This lid closes a drone's speed controller and is its only real heat sink. It sits on the arm in the rotor's downwash. The controller carries 45 A in hover and 125 A in bursts.

- Datum: the middle of the board's top face; x runs toward the motor.
- The case below is 120 x 58 mm. The board in it is 114 x 52 mm, and its top face is level with the case's rim.
- A silicone pad, 2 mm thick, lies between board and lid, and must be squeezed to 1.6 mm, no more. It is as large as the case, and seals the rim. It has 6 mm holes at the screws.
- Four M3 x 14 screws at (±52, ±20.5), with sealing washers, go through lid and board into the case.
- The power transistors lie between x = 0 and 45.
- Soldered leads stand up to 2 mm over the board from x = -44 to -4, and at three posts at x = 51, y = 0 and ±10. The pad is cut away there.
- IP65, up to 40 °C; 800 a year.

Heat and squeeze set the shape. I mill the lid from 6061, which conducts well and lets fins, seats and recesses come from one block. Without its bosses the lid is 8.4 mm thick.

Seven grooves, 3 mm wide at 5 mm pitch and 5.5 mm deep, run from x = -28 out through the motor end, right over the transistors. They leave 2 mm fins and 2.9 mm of floor there, and are open at the end, so rain drains. Five shallower grooves run out at the other end.

Four bosses, 6 mm across and 1.6 mm high, pass through the pad's holes and stand on the board. They set the squeeze, however hard the screws are drawn up. The screw heads sit in flat counterbores for the washers.

Underneath, two recesses 1 mm deep give the soldered leads 2.6 mm of room. The long sides and one end are bevelled by 7 mm.

The model, in CadQuery:

```python
"""Controller lid. z = 0 is the axis of the arm's tube, and the board's top face, the brief's datum, lies at z = 42."""

import cadquery as cq

CLEAR = {2.5: 2.9, 3: 3.4, 4: 4.5, 5: 5.5, 6: 6.6, 8: 9}
ESC_L = 120
ESC_W = 58
ESC_RIM = 42
ESC_TOP = 52
STUB_X = -1.6
ESC_BEVEL = 7
PAD_GAP = 1.6
LID_BOSS_D = 6
ESC_SCREWS = [(sx * 52, sy * 20.5) for sx in (1, -1) for sy in (1, -1)]
ESC_BOARD, LID_SEAT = (114, 52), 47.5
FIN_PITCH, FIN_GAP, FIN_COUNT, FIN_FROM, FIN_ROOT, NOSE_RIB_TO, NOSE_RIB_ROOT = 5, 3, 7, -28, 46.5, -52, 48.5
PHASE_PITCH = 10
PHASE_PAD_X = 51
LEAD_ROOM = 1

FIN_GAPS = [(k - (FIN_COUNT - 1) / 2) * FIN_PITCH for k in range(FIN_COUNT)]


def lead_windows():
    """Room over the control side, with its soldered leads, and over the posts of the phase sockets: the pad presses on the bridge."""
    length = ESC_SCREWS[0][0] - LID_BOSS_D + STUB_X
    return (
        cq.Workplane("XY", origin=(0, 0, ESC_RIM + PAD_GAP))
        .moveTo(STUB_X - length / 2, 0)
        .rect(length, ESC_BOARD[1] - 3)
        .moveTo(PHASE_PAD_X, 0)
        .rect(PHASE_PITCH, 3 * PHASE_PITCH)
        .extrude(LEAD_ROOM)
        .edges("|Z")
        .fillet(3.2)
    )


lid = (
    cq.Workplane("XY", origin=(0, 0, ESC_RIM + PAD_GAP))
    .box(ESC_L, ESC_W, ESC_TOP - ESC_RIM - PAD_GAP, centered=(True, True, False))
    .faces(">Z")
    .edges("<X or |X")
    .chamfer(ESC_BEVEL)
)
bosses = (
    cq.Workplane("XY", origin=(0, 0, ESC_RIM))
    .pushPoints(ESC_SCREWS)
    .circle(LID_BOSS_D / 2)
    .extrude(PAD_GAP)
)
lid = (
    lid.union(bosses)
    .faces(">Z")
    .workplane(origin=(0, 0, ESC_TOP))
    .pushPoints(ESC_SCREWS)
    .cboreHole(CLEAR[3], 6, ESC_TOP - LID_SEAT)
)

for end, way, root, rows in ((FIN_FROM, 1, FIN_ROOT, FIN_GAPS), (NOSE_RIB_TO, -1, NOSE_RIB_ROOT, FIN_GAPS[1:-1])):
    gaps = (
        cq.Workplane("XY", origin=(0, 0, root))
        .pushPoints([(end + way * ESC_L / 2, y) for y in rows])
        .slot2D(ESC_L + FIN_GAP, FIN_GAP)
        .extrude(ESC_TOP)
    )
    lid = lid.cut(gaps)

result = lid.cut(lead_windows())
```
